At 150 a year, a base is needed for the turning part of a demolition robot. All sizes are from the slewing axis. Below it lies the ring's outer race, 324 mm across and 250 mm in the bore, with twelve M10 threads on a 290 mm circle and two grease ways on the same circle, opposite each other and midway between screws. Above it stand two arm cheeks, 12 mm thick, with outer faces 73 mm to each side and feet reaching 128 mm fore and aft. A rotary union 80 mm across, with a lug on one side that reaches 44 mm from the axis, is lowered through the middle and held by two M8 screws, 58 mm ahead and behind. The surrounding cover has a 336 mm opening. The arm brings up to 3.7 kN m of tipping moment and 1.1 kN m of slewing torque.

The race is the stiff part, so the plate should hand the load straight down to it. The ends of the cheeks' feet stand about 145 mm from the axis, right over the race, and little of the moment has to bend the plate.

I cut a 330 mm disc from 15 mm S355, which clears the cover by 3 mm. After the cheeks are welded on, a 3 mm recess is milled in the underside. Its rim, 324.06 mm across, centres the race, and 12 mm of plate remains under the screw heads. The moment loads the worst screw with about 4 x 3.7 kN m / (12 x 0.29 m) = 4.3 kN.

The 90 mm bore passes the union's body with 5 mm a side, and its lug with 1 mm. Its M8 threads, and two M6 threads over the grease ways, are cut in the plate itself, so the raceway is greased from above without removing anything.

CAD program (build123d, mm):

```python
"""Turret plate. The outer race lies in a faced recess of its underside."""

import math
from build123d import *

SEAT_DEPTH = 3
SEAT_PLAY = 0.06
OUTER_SEAT_BORE = 240
RING_PILOT = 324
INNER_BOLT_R, OUTER_BOLT_R, RING_BOLTS = 105, 145, 12
TURRET_R = 165
TURRET_T = 15
TURRET_BORE = 90
RACE_NIPPLE_ANGLE = 120
SWIVEL_SCREW_R = 58
CLEAR = {3: 3.4, 4: 4.5, 6: 6.6, 8: 9, 10: 11, 12: 13.5, 20: 20.5}
LEAD_IN = 0.5


def circle_of(r, count, start=0):
    return [(r * math.cos(a := math.radians(start + 360 * k / count)), r * math.sin(a)) for k in range(count)]


def plate(outline, t, holes=(), plane=Plane.XZ, bores=()):
    """A flat plate that lies evenly about plane, with round holes (x, y, d), and H7 bores that have a lead-in on both sides."""
    with BuildPart() as piece:
        with BuildSketch(plane):
            add(outline)
            for x, y, d in holes:
                with Locations((x, y)):
                    Circle(d / 2, mode=Mode.SUBTRACT)
        extrude(amount=t / 2, both=True)
        for x, y, d in bores:
            with Locations(*[plane.location * Pos(x, y) * Rot(turn, 0, 0) * Pos(0, 0, t / 2) for turn in (0, 180)]):
                CounterSinkHole(d / 2, d / 2 + LEAD_IN, t, 90)
    return piece.part


def sized(places, d):
    return [(*p, d) for p in places]


def turned(profile):
    """A solid of revolution about z from its half section (r, z)."""
    with BuildPart() as piece:
        with BuildSketch(Plane.XZ):
            Polygon(*profile, align=None)
        revolve(axis=Axis.Z)
    return piece.part


INNER_BOLTS, OUTER_BOLTS = (circle_of(r, RING_BOLTS, 180 / RING_BOLTS) for r in (INNER_BOLT_R, OUTER_BOLT_R))
RACE_NIPPLES, SWIVEL_SCREWS = circle_of(OUTER_BOLT_R, 2, RACE_NIPPLE_ANGLE), circle_of(SWIVEL_SCREW_R, 2)


def tube(bore, d, z0, z1):
    return turned([(bore / 2, z0), (d / 2, z0), (d / 2, z1), (bore / 2, z1)])


holes = [(0, 0, TURRET_BORE), *sized(OUTER_BOLTS, CLEAR[10]), *sized(SWIVEL_SCREWS, 8), *sized(RACE_NIPPLES, 6)]
with BuildPart() as piece:
    add(plate(Face(Wire.make_circle(TURRET_R)), TURRET_T, holes, Plane.XY))
    add(tube(OUTER_SEAT_BORE, RING_PILOT + SEAT_PLAY, -TURRET_T / 2, SEAT_DEPTH - TURRET_T / 2), mode=Mode.SUBTRACT)

result = piece.part
```
